- Stops a door latch from shaking open: it must click at both ends of a cam's 90 degree turn and add little to the key's effort.
- Datum: cam axis, with x radial through the click point, y square to it, and z up from the door's inner face.
- Cam: acetal, rim radius 38 mm, z 13 to 17.5. Its notches have a 10 mm radius, are 2.1 deep and lie 90 degrees apart.
- Anchor: a polycarbonate post, 3 x 10 mm (x by y), centred at x 41.5, y 31, from z 3 to 9.
- A cover at z 19.5 closes the space above.
- No metal and no grease: both would foul the wafers in the box.
- -20 to 60 °C, washed at 60 °C, a few thousand turns.
- 200,000 a year.

With metal ruled out, the spring has to be plastic. Acetal springs back well and runs dry, and injection moulding makes leaf, nose and anchor in one piece. Acetal on an acetal rim may squeak and wear, so its life must be tested.

The leaf is 1.5 thick, 6.1 high and 24 long from anchor to nose. The rounded nose stands at radius 35.4. A notch's floor is at 35.9, so the leaf stays bent 0.5 mm there and cannot rattle. On the rim it bends 2.6 mm, a strain of 1.5 x 1.5 x 2.6 / 24² = 1.0%, which acetal can repeat. At about 1 N/mm the nose then presses with 2.6 N, a light load for the key.

A sleeve with 1.6 mm walls slips over the post. Six small crush ribs at its foot overlap the post by 0.1 mm each and take up moulding tolerance. The sleeve rises to z 19.1, only 0.4 under the cover, so it cannot climb off.

CAD program (build123d, mm):

```python
"""Detent. A leaf whose nose clicks into the cam's rim at both ends of the turn; the cover keeps it on its post."""

from build123d import *

DRAFT = 0.6
PLAY = 0.2
GRIP = 0.2
CUT = Mode.SUBTRACT
DOOR_T = 22
DOOR_WALL = 3
COVER_T = 2.5
COVER_Z = DOOR_T - COVER_T
CAM_R = 38
CAM_Z = (13, 15.5, 17.5)
DETENT_R = 41.5
DETENT_ARM = 24
DETENT_T = 1.5
DETENT_POST = (3, 10)
NOTCH_DEEP = 2.1
PRELOAD = 0.5


def level(z):
    return Plane.XY.offset(z)


def span(middle, size):
    return middle - size / 2, middle + size / 2


def stand(sketch, plane, height, taper, mode):
    """Stands a drafted extrusion of the sketch on a plane."""
    form = plane * extrude(sketch, height, taper=taper, mode=Mode.PRIVATE)
    return form if mode == Mode.PRIVATE else add(form, mode=mode)


def pad(x, y, z, draw, mode=Mode.ADD, r=0, taper=DRAFT):
    """A rectangular pad or pocket over three spans, drafted along the axis in which its steel draws."""
    k, spans, axes = "xyz".index(draw), (x, y, z), [a.direction for a in (Axis.X, Axis.Y, Axis.Z)]
    start, stop = spans[k]
    with BuildSketch() as base:
        Rectangle(*(abs(b - a) for a, b in (spans[k - 2], spans[k - 1])))
        if r:
            fillet(base.vertices(), r)
    middle = Vector([start if i == k else sum(s) / 2 for i, s in enumerate(spans)])
    return stand(base.sketch, Plane(middle, axes[k - 2], axes[k] * (stop - start)), abs(stop - start), taper, mode)


DETENT_ROOT = (DETENT_R, DETENT_ARM + 2 + DETENT_POST[1] / 2)

nose, top = CAM_R - NOTCH_DEEP - PRELOAD, COVER_Z - 2 * PLAY
sleeve, bore = ([span(at, size + 2 * by) for at, size in zip(DETENT_ROOT, DETENT_POST)] for by in (2, 2 * PLAY))
with BuildPart() as detent:
    pad(*sleeve, (top, DOOR_WALL), "z", r=1.5)
    with BuildSketch(level(top)):
        with Locations((DETENT_R, DETENT_ARM / 2 + 0.5)):
            Rectangle(DETENT_T, DETENT_ARM + 1)
        with Locations(((nose + DETENT_R + 1) / 2, 0)):
            SlotOverall(DETENT_R + 1 - nose, 3)
    extrude(amount=CAM_Z[0] - top, taper=DRAFT)
    pad(*bore, (top, DOOR_WALL), "z", CUT)
    with BuildSketch(level(DOOR_WALL)):  # crush ribs
        with Locations(DETENT_ROOT):
            with GridLocations(DETENT_POST[0] - GRIP + DETENT_T, DETENT_POST[1] - 3, 2, 2):
                Circle(DETENT_T / 2)
            with GridLocations(0, DETENT_POST[1] - GRIP + DETENT_T, 1, 2):
                Circle(DETENT_T / 2)
    extrude(amount=3)

result = detent.part
```
